On a short circuit, the field round a conductor must pull a steel armature and so trip a breaker, from somewhere between 900 and 1,500 A; this part guides that field and carries the armature. The conductor runs upright, 7 mm wide and 2.5 mm thick, with two ears on one side that reach 6 mm from its middle, and is straight from 9.5 to 22 mm above the back of the case; behind it are 2.1 mm to the case wall, and the chamber is 19.7 mm wide. The armature is a plate 1.5 mm thick that rocks on two shoulders, 7.3 to 9.5 mm either side of the middle, about an axis 26 mm above the case back and 6.8 mm ahead of the conductor's rear face; it swings from 4° leaning back to 6° the other way, where it should shut flat. Its return spring stands between the ears and bears on this part behind them; the case's cover keeps the armature from lifting. Needed: 600,000 a year.

A U of soft steel round three sides of the conductor leads the field to the armature, which closes the fourth. Strip 2 mm thick just fits behind the conductor. The legs stand 15 mm apart inside, 1.5 mm clear of the ears, and 19 mm outside, within the chamber.

The pole faces are cut at 6° to the upright, so the armature shuts flat on them. They reach from 10.5 to 17.5 mm height, well below the rocking axis, where the armature's swing gives a useful stroke.

Each leg also reaches up and forward to a notch for the armature's shoulder. The notch is 1.6 mm wide at its floor for the 1.5 mm plate and flares upward, so the plate can lean both ways. No separate pivot is needed.

DC01 is soft, magnetises readily and bends to a 1 mm inner radius in a progressive die. Nickel plating bears the brazing to the conductor. The trip current, estimated at 1,160 A, must be tested.

The model, in FreeCAD:

```python
"""Magnet yoke.

x counts from the conductor's middle and z up from the back of the case.
y counts forward, with the conductor's rear face at -44.
"""

import math

import FreeCAD as App
import Part
from FreeCAD import Vector

ROCKER = Vector(-37.2, 26, 0)
ARMATURE_REST = 4
ARMATURE_PULL = -10
STRAP_T = 2.5
LEG_Y = 41.5
MAGNET_T, MAGNET_X, MAGNET_BEND, MAGNET_Z, POLE_TOP, NECK_Y = 2, 7.5, 1, (10.5, 21), 17.5, -39.55
ARMATURE_T = 1.5


def armature_back(z, pull=0):
    turn = App.Rotation(Vector(0, 0, 1), ARMATURE_REST + pull)
    return ROCKER + turn.multVec(Vector(-ARMATURE_T / 2, z - ROCKER.y, 0))


def outline(*corners):
    """A polygon; a third number rounds that corner."""
    points = [Vector(c[0], c[1], 0) for c in corners]
    bends = []
    for i, (x, y, *radius) in enumerate(corners):
        point = points[i]
        if not radius:
            bends.append((point,))
            continue
        r = radius[0]
        before = (points[i - 1] - point).normalize()
        after = (points[(i + 1) % len(points)] - point).normalize()
        half = before.getAngle(after) / 2
        reach = r / math.tan(half)
        middle = point + (before + after).normalize() * (r / math.sin(half) - r)
        bends.append((point + before * reach, middle, point + after * reach))
    edges = []
    for bend, following in zip(bends, bends[1:] + bends[:1]):
        if len(bend) == 3:
            edges.append(Part.Arc(*bend).toShape())
        edges.append(Part.LineSegment(bend[-1], following[0]).toShape())
    return Part.Face(Part.Wire(edges))


def across(shape, start, end):
    """A side view (y, z), extruded straight across the poles."""
    # A third of a turn about (1, 1, 1) takes x to y and y to z
    shape.Placement = App.Placement(Vector(start, 0, 0), App.Rotation(Vector(1, 1, 1), 120))
    return shape.extrude(Vector(end - start, 0, 0))


def channel(inner, t, radius, web, ends):
    """A U of thickness t, seen from above; web is the inner face of its web."""
    outer = inner + t
    return outline((-outer, ends), (-outer, web - t, radius + t), (outer, web - t, radius + t), (outer, ends),
                   (inner, ends), (inner, web, radius), (-inner, web, radius), (-inner, ends))


(low, high), root, top, chin = MAGNET_Z, -LEG_Y - 0.5, ROCKER.y + 2.2, ROCKER.y - 2.6
(back, floor, _), (foot, head) = armature_back(ROCKER.y), (armature_back(z, ARMATURE_PULL) for z in (low, POLE_TOP))
lip = back + ARMATURE_T + 0.1
side = outline((-47, low), (foot.x, low, 0.5), (head.x, head.y, 0.5), (NECK_Y, head.y + 1, 0.5), (NECK_Y, chin, 0.8),
               (lip + 2.8, chin, 0.8), (lip + 2.8, top, 0.5), (lip + 0.5, top, 0.4), (lip, floor), (back, floor),
               (back - 0.9, top, 0.4), (root, top, 0.8), (root, high, 0.5), (-47, high))

magnet = channel(MAGNET_X, MAGNET_T, MAGNET_BEND, -LEG_Y - STRAP_T, -30).extrude(Vector(0, 0, 50))
yoke = magnet.common(across(side, -12, 12))

result = yoke
Part.show(result)
```
